Holds a hailing horn on the lid of an unmanned boat and lets its tilt be set.

- Datum: the holder's underside, midway between two 4.5 mm holes in the lid, 28 mm apart fore and aft.
- The horn weighs 0.52 kg. Its foot is 26 mm wide, with a cross hole for an M5 bolt, and reaches 9 mm below that bolt. The barrel's axis is 48 mm above the bolt; beside the foot, the barrel comes down to about 10 mm above the bolt.
- Underneath lies a round rubber pad, 62 mm across.
- Take 26 N sideways at the barrel's axis, five times the horn's weight, for knocks in transport.
- Rain, spray and sun.
- 120 a year.

A U folded from one strip does the job: a base for the lid screws and two ears that pinch the horn's foot. It is laser-cut from 1.9 mm 5052 aluminium, folded to 26 mm inside, and powder-coated against the weather.

The pivot is 16.5 mm above the underside. That leaves 16.5 - 1.9 - 9 = 5.6 mm between base and foot, enough for low screw heads. The ears end 8 mm above the pivot, with rounded corners, and stay about 2 mm clear of the barrel.

The base is 46 mm long and stays on the rubber pad. Its sides narrow toward the ears above 13 mm.

The sideways knock makes 26 x 64.5 = 1,680 N mm at the base. Half goes to each side of the screw line, where 46 - 2 x 4.5 = 37 mm of metal is left between and outside the holes: 38 MPa, against a yield of about 190.

The model, in build123d:

```python
"""Horn stirrup."""

from build123d import *

HORN_PIVOT = 16.5
STIRRUP_T, STIRRUP_R, STIRRUP_INSIDE, STIRRUP_LONG, STIRRUP_EAR, STIRRUP_PITCH = 1.9, 2, 26, 46, 8, 28


def mitre(line, t, closed=False):
    """The polyline moved t to its right."""
    points = [line[-1], *line, line[0]] if closed else [line[0], *line, line[-1]]
    moved = []
    for near in zip(points, points[1:], points[2:]):
        ways = [(Vector(b[:2]) - Vector(a[:2])).normalized() for a, b in zip(near, near[1:]) if a != b]
        first, last = Vector(ways[0].Y, -ways[0].X), Vector(ways[-1].Y, -ways[-1].X)
        shift = (first + last) * (t / (1 + first.dot(last)))
        moved.append((near[1][0] + shift.X, near[1][1] + shift.Y))
    return moved


def shape(corners, plane=Plane.XY):
    """A sketch of corners (u, v) or (u, v, radius)."""
    turn = sum(a[0] * b[1] - a[1] * b[0] for a, b in zip(corners, [*corners[1:], corners[0]]))
    with BuildSketch(plane) as sketch:
        Polygon(*[c[:2] for c in (corners if turn > 0 else corners[::-1])], align=None)
        for u, v, r in (c for c in corners if len(c) > 2 and c[2]):
            fillet(sketch.vertices().sort_by_distance((u, v, 0))[0], r)
    return sketch.sketch


def bent(line, t, r, plane):
    """The section of a sheet of thickness t whose right face follows the line, with inside radius r."""
    turns = [0, *((b[0] - a[0]) * (c[1] - b[1]) - (b[1] - a[1]) * (c[0] - b[0]) for a, b, c in zip(line, line[1:], line[2:])), 0]
    right = [(*p, k and r + t * (k > 0)) for p, k in zip(line, turns)]
    left = [(*p, k and r + t * (k < 0)) for p, k in zip(mitre(line, -t), turns)]
    return shape(right + left[::-1], plane)


def disc(d, z0, z1, mode=Mode.ADD):
    with Locations((0, 0, (z0 + z1) / 2)):
        Cylinder(d / 2, abs(z1 - z0), mode=mode)


def holes(places, d, z0, z1):
    with Locations(*places):
        disc(d, z0, z1, Mode.SUBTRACT)


def pair(pitch, way="x"):
    return [(s * pitch / 2, 0) if way == "x" else (0, s * pitch / 2) for s in (-1, 1)]


STIRRUP_SIDE = [(-STIRRUP_LONG / 2, 0), (STIRRUP_LONG / 2, 0), (STIRRUP_LONG / 2, 13), (STIRRUP_EAR, HORN_PIVOT + STIRRUP_EAR, 8),
                (-STIRRUP_EAR, HORN_PIVOT + STIRRUP_EAR, 8), (-STIRRUP_LONG / 2, 13)]

y, top = STIRRUP_INSIDE / 2 + STIRRUP_T, HORN_PIVOT + STIRRUP_EAR
with BuildPart() as stirrup:
    extrude(bent([(-y, top), (-y, 0), (y, 0), (y, top)], STIRRUP_T, STIRRUP_R, Plane.YZ), STIRRUP_LONG / 2, both=True)
    extrude(shape(STIRRUP_SIDE, Plane.XZ), y, both=True, mode=Mode.INTERSECT)
    holes(pair(STIRRUP_PITCH), 4.5, 0, STIRRUP_T)
    holes([Location((0, 0, HORN_PIVOT), (90, 0, 0))], 5.5, -y, y)

result = stirrup.part
```
